On top of a driverless truck's mast-like pole sits a navigation scanner, ahead of the pole so that a slim housing can enclose both. Design the piece that carries it.

Interfaces, from the centre of the pole's top end:
- Pole: steel box section, 80 mm across, 50 mm fore and aft, 4 mm wall. Cables come up inside it.
- Scanner: 0.82 kg, 96 mm square, centred 126 mm ahead. Four M5 screws enter it from below on a 70 mm square.
- Sounder: hangs underneath on an M12 stem, 52 mm ahead; its body is 40 mm across.
- Two 12 mm square steel posts for the housing's lid stand on top, 38 mm to each side and about 62 mm ahead.
- The housing leaves 60 mm to each side of the centre line and 65 mm ahead of the scanner's centre.

Shocks from floor joints may reach 5 g. The scanner must not shake visibly. Yearly need: 300.

Scanner, sounder and posts all fit on one level, so a flat plate will do. I cut it by laser from 5 mm S355 and weld it across the pole's end. It is then coated together with the pole.

It measures 92 × 200 mm. The width overhangs the pole by 6 mm on each side, which gives a fillet weld its place. The rear edge stops 1 mm short of the pole's back.

The scanner's centre is 101 mm ahead of the pole's front wall. At 5 g its 40 N make 4.1 N m there, and the 92 × 5 section bears only 11 MPa. Stiffness matters more: under its own weight the scanner sinks by less than 0.02 mm.

A 50 × 26 mm opening with 8 mm corners lets the cables out of the pole and leaves metal all round over its walls. The scanner's holes are 5.5 mm and the sounder's is 12.5 mm.

The part in OpenSCAD (millimetres):

```openscad
// Head plate, drawn where it stands on the truck: y runs back from the nose and z up from the floor.
// The centre of the pole's top end is at (0, 418, 2310), and ahead is -y.

$fn = 96;

clear_m5 = 5.5;  // ISO 273 medium
bulkhead_y = 385;
bulkhead_t = 8;
bulkhead_back = bulkhead_y + bulkhead_t;
pole_size = [80, 50];
pole_top = 2310;
pole_y = bulkhead_back + pole_size[1] / 2;
pole_back = bulkhead_back + pole_size[1];
head_plate_t = 5;
lidar_y = 292;
lidar_bolts = 35;
sounder_at = [0, 366];
eps = 0.01;

module oblong(x0, x1, y0, y1, radius) {
    translate([x0 + radius, y0 + radius])
        offset(r = radius)
            square([x1 - x0 - 2 * radius, y1 - y0 - 2 * radius]);
}

module centred(size, radius, at = [0, 0]) {
    oblong(at[0] - size[0] / 2, at[0] + size[0] / 2,
           at[1] - size[1] / 2, at[1] + size[1] / 2, radius);
}

module holes(points, diameter, depth) {
    for (p = points)
        translate([p[0], p[1], -eps])
            cylinder(d = diameter, h = depth + 2 * eps);
}

lidar_screws = [for (x = [-lidar_bolts, lidar_bolts], y = [-lidar_bolts, lidar_bolts]) [x, lidar_y + y]];

translate([0, 0, pole_top])
    difference() {
        linear_extrude(head_plate_t)
            oblong(-46, 46, lidar_y - 50, pole_back - 1, 8);
        translate([0, 0, -eps])
            linear_extrude(head_plate_t + 2 * eps)
                centred([50, 26], 8, [0, pole_y]);
        holes(lidar_screws, clear_m5, head_plate_t);
        holes([sounder_at], 12.5, head_plate_t);
    }
```
